This is the inner arm of an overhead manipulator, level, between shoulder and elbow. Datum: x along the arm from the shoulder axis, heights from its underside.

- Shoulder: clamped between two 170 mm square plates by four 12 mm rods at ±68 mm. An air fitting, 20 mm across, comes in from above at x = 0.
- Elbow, x = 1,585: a 100 mm housing passes upright through the arm; its flange and lid sit 120 mm apart. A 5 mm dowel in the flange enters the arm's underside at x = 1,529.5.
- One side: a cabinet's M6 screws at x = 240 and 344, heights 25 and 85; hoses at x = 292, height 55.
- Other side: a 24 mm brake shoe at the elbow, height 40, its cylinder on M6 screws 56.5 mm square. Two brake hoses come out at x = -111 and 1,510, height 40, in rubber sleeves for 10 mm holes.
- Hose joints inside, at x = 0 and 1,540, must be reachable.
- Ends: closed by welded 3 mm caps, whose outer faces lie at x = -230 and 1,690.

Bending is 4.6 kN m at the shoulder, 1.7 kN m at the elbow. An 80 kg load, 3,250 mm out, may tilt the elbow by 0.2°. We build 60 a year.

The elbow fixes the height at 120 mm, and the clamp rods leave 124 mm of width. A square S355 tube of 120 mm fits both and gives flat sides for cabinet and brake. It is sawn to 1,914 mm, then bored, drilled and tapped.

Tilt sets the wall. With 6 mm, 80 kg tilts the elbow by 0.14°; with 4 mm it would be 0.2°, with nothing in hand for the holes. Stress is low: about 60 MPa at the shoulder, holes included.

The elbow's 100.3 mm bore cuts away most of the top and bottom, but both side walls remain. They carry 1.7 kN m at about 60 MPa. The wall also holds the M6 threads directly.

Two 60 mm holes in the side away from the cabinet let the fingers reach the hose joints. The one at the shoulder, where the load is highest, lies near mid-height, where bending stress is least. A 30 mm hole on top clears the air fitting, and a 40 mm one takes the cabinet's hoses.

The model, in FreeCAD:

```python
"""First arm."""

import FreeCAD as App
import Part
from FreeCAD import Vector

YP = Vector(0, 1, 0)
YN = Vector(0, -1, 0)
UP = Vector(0, 0, 1)
DOWN = Vector(0, 0, -1)
SIDES = (-1, 1)


def plain(at, along, d, depth):
    return dict(at=Vector(*at), along=along, d=d, depth=depth)


def tapped(at, along, m, depth):
    return plain(at, along, m, depth)


ARM1_Z, ARM1, ARM1_WALL, ARM1_R, ARM1_TAIL, ARM1_TIP, ARM1_CAP = 1813, 120, 6, 8, -230, 1690, 3
CLAMP1 = 170
BRAKE_TG = 56.5
BRAKE_PORT = 16
BRAKE_SCREWS = [(a * BRAKE_TG / 2, b * BRAKE_TG / 2) for a in SIDES for b in SIDES]
SHOE_D = 24
BRAKE2_Z = ARM1_Z + 40
BRAKE_BRACKET_T = 18
BRAKE_STEP = 8
BRAKE1_X = BRAKE_STEP - BRAKE_BRACKET_T - CLAMP1 / 2
ELBOW_X = 1585
BOSS_BODY = 100
BOSS_DOWEL = -55.5
CABINET_X = 340
CABINET_Z = ARM1_Z + 10
SADDLE_X = 292
HOSE_HOLE, HOSE_HOLE_AT = 40, (SADDLE_X - CABINET_X, 45)
CABINET_SCREWS = [(HOSE_HOLE_AT[0] + a * 52, HOSE_HOLE_AT[1] + b * 30) for a in SIDES for b in SIDES]
BRAKE_HOSES_X, INLET_HOLE, TUBE_HOLE = (BRAKE1_X - BRAKE_PORT, ELBOW_X - 75), 30, 10
HAND_HOLE, HAND_HOLES1 = 60, [(0, 65), (ELBOW_X - 95, 78)]  # in the side away from the cabinet, at the hose joints
FIRST_ARM_HOLES = [
    plain((0, 0, ARM1), DOWN, INLET_HOLE, 8),
    *(plain((x, ARM1 / 2, z), YN, HAND_HOLE, 8) for x, z in HAND_HOLES1),
    plain((ELBOW_X + BOSS_DOWEL, 0, 0), UP, 5.1, 8),
    plain((SADDLE_X, -ARM1 / 2, CABINET_Z + HOSE_HOLE_AT[1] - ARM1_Z), YP, HOSE_HOLE, 8),
    *(tapped((CABINET_X + x, -ARM1 / 2, CABINET_Z + y - ARM1_Z), YP, 6, 8) for x, y in CABINET_SCREWS),
    plain((ELBOW_X, ARM1 / 2, BRAKE2_Z - ARM1_Z), YN, SHOE_D + 1, 8),
    *(tapped((ELBOW_X + x, ARM1 / 2, BRAKE2_Z - ARM1_Z + y), YN, 6, 8) for x, y in BRAKE_SCREWS),
    *(plain((x, ARM1 / 2, BRAKE2_Z - ARM1_Z), YN, TUBE_HOLE, 8) for x in BRAKE_HOSES_X),
]


def drill(shape, holes):
    """Drilled and tapped holes, through the wall; threads at their major diameter."""
    for h in holes:
        tool = Part.makeCylinder(h["d"] / 2, h["depth"] + 1, h["at"] - h["along"], h["along"])
        shape = shape.cut(tool)
    return shape


def rounded_bar(start, length, size, r):
    """Square bar along x, centred on start, with its long edges rounded."""
    bar = Part.makeBox(length, size, size, start - Vector(0, size / 2, size / 2))
    return bar.makeFillet(r, [e for e in bar.Edges if abs(e.Length - length) < 1e-6])


BOSS_HOLE = BOSS_BODY + 0.3

start = Vector(ARM1_TAIL + ARM1_CAP, 0, ARM1 / 2)
length = ARM1_TIP - ARM1_TAIL - 2 * ARM1_CAP
arm = rounded_bar(start, length, ARM1, ARM1_R)
arm = arm.cut(rounded_bar(start, length, ARM1 - 2 * ARM1_WALL, ARM1_R - ARM1_WALL))
arm = arm.cut(Part.makeCylinder(BOSS_HOLE / 2, ARM1 + 2, Vector(ELBOW_X, 0, -1)))
arm = drill(arm, FIRST_ARM_HOLES)

result = arm
Part.show(result)
```
